A robot's foot that guides a sprung plunger and houses the switch it presses. Datum: floor under the tip; x outward, y away from the horn side, z up, mm.
- Shin: flat end at z 53.5; tenon 17.4 wide, from x 6.2 outward, down to z 44.5; side screws, 2.2 mm, from the -y side at x 8.8 and 15, z 48.5. A finger 3.2 thick reaches on from x 7.3 to z 39 and holds the switch.
- Shin cover: tongue 2.4 thick on the outer face, tapering from 24 wide at z 50 to 10 wide at z 42. Its outside is a bow of radius 120, furthest out at x 20.8, z 44.8.
- Plunger: axis through z 5.5, leaning 10° outward. Measured along it: collar, 10 across, lands at 7.5; stem 5.85 across to 26.8, with a 3 mm waist from 20 to 24.1. Travel 1.5; it must not fall out.
- Switch: 5.3 x 13.3 x 6.5, base at 28; two wires leave toward +y.
- Load: 12.5 N, never through the switch.
- Three a year.

The plunger must slide freely, and a slanted printed hole is too rough for that. The foot is printed in PLA on its ankle face, tapering upward with support only in the socket, and the guide is then drilled to 6 mm. It is about 21 mm long for a 5.85 mm stem, so the plunger hardly tilts.

The lower end is cut square to the plunger. The collar lands flat there and takes the 12.5 N, so the switch feels only the stroke.

One cross screw keeps the plunger in. It passes 3 mm beside the axis, so its edge clears the waist by 0.4 mm but catches the full stem. Its thread bites only beyond the guide.

The switch drops in from above into a pocket with 0.2 mm play, and the shin's finger closes it. A side hole of 3.2 mm lets the wires out. The tenon's socket has 0.1 mm play each side, and the two side screws sit in recesses. Three shallow grooves mark each flank.

CAD program (FreeCAD, mm):

```python
"""Foot right. Sits on the shin's tenon; holds the switch and guides the plunger."""

import math
import FreeCAD as App
import Part
from FreeCAD import Vector

COXA, FEMUR, FEMUR_RISE = 39, 80, 30
LIFT_Z = 79
FEMUR_FACE = -34
FOOT_X, FOOT_LEAN = 129, 17
KNEE_X = COXA + FEMUR * math.cos(math.radians(FEMUR_RISE))
KNEE_Z = LIFT_Z + FEMUR * math.sin(math.radians(FEMUR_RISE))
KNEE_TILT = FEMUR_RISE - 90  # the slope of the shin cover's straight upper part
SMALL_PILOT = 1.8
SMALL_CLEAR = 2.5
SMALL_HEAD_ROOM = 4.6
PLAY = 0.2
EDGE = 1
LEAD_IN = 0.4
HORN_TOP = 17.3
PLATE_T = 5
CARRIER_T = 5
HORN_RECESS = 2
CARRIER_FOOT = HORN_TOP - HORN_RECESS
CARRIER_TOP = CARRIER_FOOT + CARRIER_T
LINK_FACE = CARRIER_TOP + PLATE_T
CRADLE_W = 20
LUG_Y = FEMUR_FACE + LINK_FACE  # the tenon's face toward the horn side
SHIELD_FACE, SHIELD_TOP, SHIELD_HALF, SHIELD_SKIN, SHIELD_EDGE = 15, -20, 12, 2.4, 1.5
BOW_START, BOW_R = 25, 120
ANKLE_Z, TONGUE_Z, TONGUE_END_Z, TONGUE_HALF = 53.5, 50, 42, 5
TENON_X, TENON_Z, FINGER_X, FINGER_W = 6.2, 44.5, 7.3, 3.2  # from the foot's tip
FOOT_ROWS = [(ANKLE_Z, 4, 20.5, 12), (44, 1, 20.8, 12), (35, 0, 18, 11), (10, -3.8, 6.8, 5.2)]
FOOT_SCREWS = [(8.8, 48.5), (15, 48.5)]
FOOT_SINK, FOOT_WINDOW_D, FOOT_WINDOW_W, FOOT_WIRE_D = 1.5, 6, 31, 3.2
FOOT_THROAT = 5  # the finger's pocket opens into the window over this width, so that no thin floor stands between them
FOOT_GROOVES, FOOT_GROOVE = (32.5, 35.5, 38.5), (9, 1, 0.3)
TIP_R = 5.5
PLUNGER_LEAN = 10
GUIDE_D = 6
PLUNGER_TOP = 26.8
COLLAR_TOP = 7.5
CATCH_AT = 21.5
CATCH_FACE = -4.2
SWITCH_SIZE = (5.3, 13.3, 6.5)
SWITCH_PROUD = 1.2
SWITCH_FOOT = PLUNGER_TOP + SWITCH_PROUD
SWITCH_TOP = SWITCH_FOOT + SWITCH_SIZE[2]
GUIDE_DEPTH = SWITCH_FOOT + LEAD_IN - COLLAR_TOP
BACK = Vector(0, 1, 0)
FRONT = Vector(0, -1, 0)


def polar(length, angle):
    """A vector in the side view (x, z)."""
    a = math.radians(angle)
    return Vector(length * math.cos(a), 0, length * math.sin(a))


def block(xs, ys, zs):
    """A box between limits."""
    return Part.makeBox(*(max(v) - min(v) for v in (xs, ys, zs)), Vector(min(xs), min(ys), min(zs)))


def pad(point, size):
    """A box that stands on the point."""
    return Part.makeBox(*size, point - Vector(size[0] / 2, size[1] / 2, 0))


def drill(point, d, depth, way):
    return Part.makeCylinder(d / 2, depth, point, way)


def lead_in(point, d, way, size=LEAD_IN):
    """Chamfers the mouth of a hole."""
    return Part.makeCone(d / 2 + size, d / 2, size, point, way)


def upright(points, y):
    return [Vector(x, y, z) for x, z in points]


def span(middle, width):
    return middle - width / 2, middle + width / 2


def both_sides(half):
    return [*half, *[(-x, y) for x, y in reversed(half)]][::-1]


PLUNGER_AXIS = App.Placement(Vector(0, 0, TIP_R), App.Rotation(Vector(0, 1, 0), PLUNGER_LEAN))
PLUNGER_X = PLUNGER_AXIS.Rotation.multVec(Vector(1, 0, 0))
PLUNGER_Z = PLUNGER_AXIS.Rotation.multVec(Vector(0, 0, 1))
FOOT_ORIGIN = Vector(FOOT_X - KNEE_X, 0, -KNEE_Z)  # seen from the knee


def along_servo(down, out):
    """A point of the shin's side view, seen from the knee: down along the cover's straight upper part, and out square to it."""
    return polar(down, KNEE_TILT) + polar(out, KNEE_TILT + 90)


BOW_CENTRE = along_servo(BOW_START, SHIELD_FACE - BOW_R)


def on_bow(depth, angle):
    return BOW_CENTRE + polar(BOW_R - depth, angle)


def bow_outline(depth):
    """All of the tibia's side view that lies deeper than depth under the shield's face."""
    top, start, end = along_servo(SHIELD_TOP, SHIELD_FACE - depth), on_bow(depth, FEMUR_RISE), on_bow(depth, -10)
    points = [end, BOW_CENTRE, along_servo(SHIELD_TOP, SHIELD_FACE - BOW_R), top, start]
    edges = [Part.LineSegment(a, b).toShape() for a, b in zip(points, points[1:])]
    edges.append(Part.Arc(start, on_bow(depth, 10), end).toShape())
    return Part.Face(Part.Wire(edges))


def tongue_outline(play):
    """The shield's lower end, seen from outside (y, z), with the floor at z = 0."""
    half = [(SHIELD_HALF + 1, ANKLE_Z), (SHIELD_HALF + 1, TONGUE_Z + 1 - play), (TONGUE_HALF, TONGUE_END_Z - play)]
    points = [Vector(0, y, z) for y, z in both_sides(half)]
    return Part.Face(Part.makePolygon(points + points[:1]))


def foot_row(z, inner, outer, half):
    """A rectangle with chamfered corners."""
    e = SHIELD_EDGE
    points = [
        Vector(inner + e, -half, z),
        Vector(outer - e, -half, z),
        Vector(outer, -half + e, z),
        Vector(outer, half - e, z),
        Vector(outer - e, half, z),
        Vector(inner + e, half, z),
        Vector(inner, half - e, z),
        Vector(inner, -half + e, z),
    ]
    return Part.makePolygon(points + points[:1])


CATCH = PLUNGER_AXIS.multVec(Vector(GUIDE_D / 2, CATCH_FACE, CATCH_AT))  # the screw that passes beside the plunger's waist and keeps it in
GUIDE_MOUTH = PLUNGER_AXIS.multVec(Vector(0, 0, COLLAR_TOP))
TERMINALS = PLUNGER_AXIS.multVec(Vector(0, 0, SWITCH_TOP + 2))

window = PLUNGER_AXIS.multVec(Vector(0, 0, FOOT_WINDOW_W))
pocket = (TENON_X - PLAY / 2, FINGER_X + FINGER_W + EDGE)

foot = Part.makeLoft([foot_row(*row) for row in FOOT_ROWS], True, True)
above_collar = pad(Vector(0, 0, COLLAR_TOP), (2 * ANKLE_Z, 2 * ANKLE_Z, 2 * ANKLE_Z))
foot = foot.common(above_collar.transformed(PLUNGER_AXIS.toMatrix()))

# the bed of the shield's tongue
bow = bow_outline(SHIELD_SKIN + PLAY / 2).translated(Vector(0, -CRADLE_W, 0) - FOOT_ORIGIN)
bed = tongue_outline(PLAY).extrude(Vector(2 * CRADLE_W, 0, 0))
bed = bed.cut(bow.extrude(Vector(0, 2 * CRADLE_W, 0)))

switch = pad(Vector(0, 0, SWITCH_FOOT), (*[v + 2 * PLAY for v in SWITCH_SIZE[:2]], ANKLE_Z))
cuts = [
    bed,
    block((TENON_X - PLAY / 2, FOOT_ROWS[0][2] - EDGE), span(0, -2 * LUG_Y + PLAY), (TENON_Z - PLAY, ANKLE_Z)),
    block(pocket, span(0, -2 * LUG_Y + PLAY), (TERMINALS.z - 3 * EDGE, ANKLE_Z)),
    switch.transformed(PLUNGER_AXIS.toMatrix()),
    drill(GUIDE_MOUTH, GUIDE_D, GUIDE_DEPTH, PLUNGER_Z),
    lead_in(GUIDE_MOUTH, GUIDE_D, PLUNGER_Z),
    drill(window, FOOT_WINDOW_D, CRADLE_W, PLUNGER_X),
    block(pocket, span(0, FOOT_THROAT), (window.z, TERMINALS.z)),
    drill(TERMINALS - Vector(EDGE, 0, 0), FOOT_WIRE_D, CRADLE_W, BACK),
]
for p in upright(FOOT_SCREWS, -SHIELD_HALF):
    cuts.append(drill(p, SMALL_CLEAR, SHIELD_HALF, BACK))
for p in [*upright(FOOT_SCREWS, FOOT_SINK - SHIELD_HALF), CATCH]:
    cuts.append(drill(p, SMALL_HEAD_ROOM, SHIELD_HALF, FRONT))
cuts.append(drill(CATCH, SMALL_CLEAR, PLAY - 2 * CATCH_FACE, BACK))  # its thread bites only beyond the guide
cuts.append(drill(CATCH, SMALL_PILOT, 2 * SHIELD_HALF, BACK))
for z in FOOT_GROOVES:
    (z1, _, _, half1), (z0, _, _, half0) = next(pair for pair in zip(FOOT_ROWS, FOOT_ROWS[1:]) if pair[1][0] <= z)
    half = half0 + (half1 - half0) * (z - z0) / (z1 - z0)
    x = (z - TIP_R) * math.tan(math.radians(FOOT_LEAN))
    for s in (-1, 1):
        cuts.append(pad(Vector(x, s * half, z - FOOT_GROOVE[1] / 2), (FOOT_GROOVE[0], 2 * FOOT_GROOVE[2], FOOT_GROOVE[1])))

for tool in cuts:
    foot = foot.cut(tool)

result = foot.removeSplitter()
Part.show(result)
```
